- Closes the rear of a robot joint's motor, holds the rotor's rear bearing and carries the brake. 400 a year.
- Positions are measured from the joint's mouth, rearward.
- Motor housing: rear face at 108, outside Ø83, bore Ø70.06; six M3 threads on Ø76.5 at 0, 45, 120, 165, 240 and 285°.
- Bearing: 25 × 37 × 7, from 104 to 111. It is the fixed one and takes about 250 N of thrust either way.
- Windings: end at 105.5, with a Ø52 opening.
- Rotor shaft: a Ø43 collar ends at 102.
- Brake: Ø56, seat at 112, with a Ø36.95 spigot 1 mm long; three M3 screws on Ø50 at 0, 120 and 240°; 1.3 N m.
- An encoder support stands on the rear face and sheds its heat through this piece.

Heat has to pass through the plate into the motor housing, and the loads are small, so it is turned from 6061-T6. The bearing seat and the Ø70 pilot share one axis, which keeps the rotor centred in its narrow air gap.

The plate is 4 mm thick. The bearing needs twice that depth, so its seat runs forward into a Ø42 boss with a 2.5 mm wall. The boss passes inside the windings with 5 mm to spare all round, and ends 0.8 mm short of the shaft's collar.

A lip with a Ø34 bore, 1.2 mm thick, takes forward thrust. The seat is 8 mm deep, so the brake's 1 mm spigot fills what the 7 mm bearing leaves and takes thrust to the rear.

Six clearance holes match the housing. The brake's three threads run through plate and pilot and are 5.2 mm long.

CAD program (build123d, mm):

```python
"""Brake plate 25."""

import math
from types import SimpleNamespace as Sizes
from build123d import *

SEAM = 1  # running gap between two links
PITCH = {2.5: 0.45, 3: 0.5, 4: 0.7, 5: 0.8, 6: 1, 8: 1.25}
CLEAR = {2.5: 2.9, 3: 3.4, 4: 4.5, 5: 5.5, 6: 6.6, 8: 9}
HEAD = {2.5: 4.5, 3: 5.5, 4: 7, 5: 8.5, 6: 10, 8: 13}
BALL = {6001: (12, 28, 8), 6800: (10, 19, 5), 6802: (15, 24, 5), 6803: (17, 26, 5), 6804: (20, 32, 7), 6805: (25, 37, 7)}
TIGHT = 0.01
LEAD_IN = 0.4


def cartridge(**sizes):
    """One size of joint, with the heights of its faces above the pod's mouth. Screw circles are (thread, circle, count), pins (diameter, circle, length), spokes (width, root radius)."""
    j = Sizes(**sizes)
    j.z_face = -SEAM - j.band
    j.z_tube = j.z_face + 10
    j.z_cap = 0.5
    j.z_gear = j.z_cap + j.cap
    j.z_roller = j.z_gear + 1
    j.z_shoulder = j.z_roller + j.roller[2]
    j.z_seat = j.z_gear + j.flange
    j.z_spline = j.z_shoulder + j.hub
    j.z_front = j.z_spline - 2 - BALL[j.front][2]
    j.z_sensor = j.z_spline + j.cup
    j.z_motor = j.z_sensor + j.sensor
    j.z_wall = j.z_motor + 3 + j.shaft_seal[2]
    j.z_stack = j.z_wall + 1 + j.winding
    j.z_plate = j.z_stack + j.stack + j.winding + 2.5
    j.z_brake = j.z_plate + 4
    j.z_rear = j.z_brake - 1 - BALL[j.rear][2]
    j.z_ring = j.z_brake + j.brake[1] + 1
    j.z_encoder = j.z_brake + j.post
    j.z_steady = j.z_encoder + 0.2
    j.z_back = j.z_encoder + ENCODER_PLATE
    j.z_board = j.z_back + BOARD_POST
    return j


ENCODER_PLATE = 6
BOARD_POST = 5
LEG_SCREWS = (45, 165, 285)
BRAKE_SCREWS = (0, 120, 240)
MID = cartridge(name="25", spigot=100, band=12, radial=(5, 10), axial=None, output=(5, 48, 8), pocket=34, pilot=27,
                roller=(60, 90, 13), nose=70, seal=(80, 4), cap=7, outer=114.5, flange=11, mount=(4, 107, 16), tail=100, bore=86.5, lip=36,
                hub=9, spline=(85, 10, 67), spline_screws=(4, 75, 12), teeth=63.5, cup=30, boss=(48, 24, 3), cup_screws=(6, 36, 8), cup_pins=(4, 40, 10), cup_plate=5,
                sensor=9, spoke=(20, 4), rear_screws=(3, 93.5, 12), shaft=(22, 20.4, 17), shaft_seal=(24, 32, 4), front=6804, rear=6805,
                stator=(70, 51, 40), stack=18, winding=5, rim=2, barrel=83, posts=76.5, brake=(56, 14, 50), brake_seat=(24, 22.4), ring=(22, 44, 30), post=25, tube=(15, 12), steady=6802)


def sin(a):
    return math.sin(math.radians(a))


def cos(a):
    return math.cos(math.radians(a))


def polar(r, a, z=0):
    return Vector(r * cos(a), r * sin(a), z)


def outline(points, plane=Plane.XZ):
    with BuildSketch(plane) as sketch:
        Polygon(*points, align=None)
    return sketch.sketch


DOWN = Vector(0, 0, -1)


def broken(profile):
    """A turned profile of (diameter, z) as (radius, z); a third size chamfers that corner."""
    points, out = [Vector(p[0] / 2, p[1]) for p in profile], []
    for k, p in enumerate(points):
        near = (points[k - 1], points[(k + 1) % len(points)])
        out += [p + (q - p).normalized() * profile[k][2] for q in near] if len(profile[k]) > 2 else [p]
    return [(p.X, p.Y) for p in out]


def turn(profile, mode=Mode.ADD):
    revolve(outline(broken(profile)), Axis.Z, mode=mode)


def circle(d, angles, z):
    return [polar(d / 2, a, z) for a in angles]


def holes(spots, along, d, depth, through=False, tap=None, sink=None, bore=None, ream=False, above=0):
    """Like holes. tap: the pitch of a thread of diameter d; sink: a countersink's diameter; bore: a counterbore's diameter and depth; above: how far the face rises round the mouth."""
    return [Sizes(at=Vector(p), along=Vector(along).normalized(), d=d, depth=depth, through=through, tap=tap, sink=sink, bore=bore, ream=ream, above=above) for p in spots]


def tapped(spots, along, m, depth, **more):
    return holes(spots, along, m, depth, tap=PITCH[m], **more)


def cleared(spots, along, m, depth, sunk=0, **more):
    return holes(spots, along, CLEAR[m], depth, through=True, bore=(HEAD[m] + 0.5, sunk) if sunk else None, **more)


def drill(pattern):
    tools = []
    for h in pattern:
        top, end = -h.above - 0.02, h.depth + 0.02 * h.through
        mouth = [(h.bore[0], top), (h.bore[0], h.bore[1]), (h.d, h.bore[1])] if h.bore else [(h.sink - 2 * top, top), (h.d, (h.sink - h.d) / 2)] if h.sink else [(h.d, top)]
        pilot = [(h.d - h.tap, end), (h.d - h.tap, end + 3 * h.tap)] if h.tap and not h.through else []
        points = [(0, top), *mouth, (h.d, end), *pilot]
        side = Face(Wire.make_polygon([(d / 2, 0, z) for d, z in [*points, (0, points[-1][1])]]))
        tools.append(Plane(h.at, z_dir=h.along).location * Solid.revolve(side, 360, Axis.Z))
    add(tools, mode=Mode.SUBTRACT, clean=False)


def turned(profile, pattern=()):
    with BuildPart() as part:
        turn(profile)
        if pattern:
            drill(pattern)
    return part.part


def brake_plate_profile(j):
    """The rear bearing is the fixed one: it takes the wave generator's thrust on this plate's shoulder one way, and on the brake's spigot the other."""
    seat, pilot, nose = BALL[j.rear][1] - TIGHT, j.z_plate - 1.2, j.z_rear - 1.2
    boss = BALL[j.rear][1] + 5
    return [(boss - 8, nose), (boss, nose, 0.3), (boss, pilot), (j.stator[0], pilot, LEAD_IN), (j.stator[0], j.z_plate), (j.barrel + 1, j.z_plate), (j.barrel + 1, j.z_brake, 0.3),
            (seat, j.z_brake, LEAD_IN), (seat, j.z_rear), (boss - 8, j.z_rear)]


def brake_plate_holes(j):
    return cleared(circle(j.posts, sorted(BRAKE_SCREWS + LEG_SCREWS), j.z_brake), DOWN, 3, 4) + tapped(circle(j.brake[2], BRAKE_SCREWS, j.z_brake), DOWN, 3, 5.2, through=True)


j = MID

result = turned(brake_plate_profile(j), brake_plate_holes(j))
```
